Seal the lid of a motor's terminal box against hosing (IP65), with a part that survives repeated opening. The box's rim measures 86.2 x 70.2 mm outside and its walls are 3 mm thick or more; four M4 screws stand on a 79 x 62 mm pattern in corner posts that reach 5.3 mm inward from the screws' axes. Metal stops on the lid fill each corner, from 3.2 mm inside the screw's axis outward, and keep lid and rim 1.5 mm apart.

With the gap held at 1.5 mm, I take 2 mm NBR sheet, which is squeezed by a quarter each time the lid closes, however hard the screws are tightened.

The outline follows the rim but steps inward round each corner stop, with 0.2 mm of play. The screws therefore lie outside the seal, and water that creeps down their holes doesn't reach the terminals.

The band is 3.3 mm wide all round, slightly more than the 3 mm walls. Round the corners only 5.3 - 3.4 = 1.9 mm of it rests on the post. That is the narrowest seat, and the place to watch in the water test. Inner and outer corners are rounded to at least 1 mm, so that the sheet doesn't tear there. A steel-rule die cuts the whole frame in one stroke.

The model, in build123d:

```python
"""Lid gasket."""

from math import radians, tan
from build123d import *

GASKET_BAND, GASKET_INSET = 3.3, 0.2
BOX = (84, 68)
BOX_H = 32
BOX_DRAFT = 2
BOX_TOP = tuple(side + 2 * BOX_H * tan(radians(BOX_DRAFT)) for side in BOX)
LID_SCREWS = (79, 62)
LID_GASKET_T = 2
LID_STOP_R = 3.2


def corners(length, width):
    return [(sx * length / 2, sy * width / 2) for sx, sy in ((1, 1), (-1, 1), (-1, -1), (1, -1))]


def rounded(sketch, radius):
    """The sketch with its outer corners rounded."""
    with BuildSketch() as result:
        for face in sketch.faces():
            add(offset(offset(face, -radius, mode=Mode.PRIVATE), radius, mode=Mode.PRIVATE))
    return result.sketch


def corner_posts(radius):
    """Four posts round the lid screws, each run out into its corner."""
    with BuildSketch() as posts:
        for x, y in corners(*LID_SCREWS):
            with Locations((x * (1 + 10 / abs(x)), y * (1 + 10 / abs(y)))):
                RectangleRounded(20 + 2 * radius, 20 + 2 * radius, radius)
    return posts.sketch


notch = LID_STOP_R + GASKET_INSET
with BuildSketch() as rim:
    Rectangle(*BOX_TOP)
    add(corner_posts(notch), mode=Mode.SUBTRACT)
with BuildSketch() as window:
    Rectangle(BOX_TOP[0] - 2 * GASKET_BAND, BOX_TOP[1] - 2 * GASKET_BAND)
    add(corner_posts(notch + GASKET_BAND), mode=Mode.SUBTRACT)
with BuildPart() as gasket:
    with BuildSketch():
        add(rounded(rim.sketch, 1))
        add(rounded(window.sketch, 1), mode=Mode.SUBTRACT)
    extrude(amount=LID_GASKET_T)

result = gasket.part
```
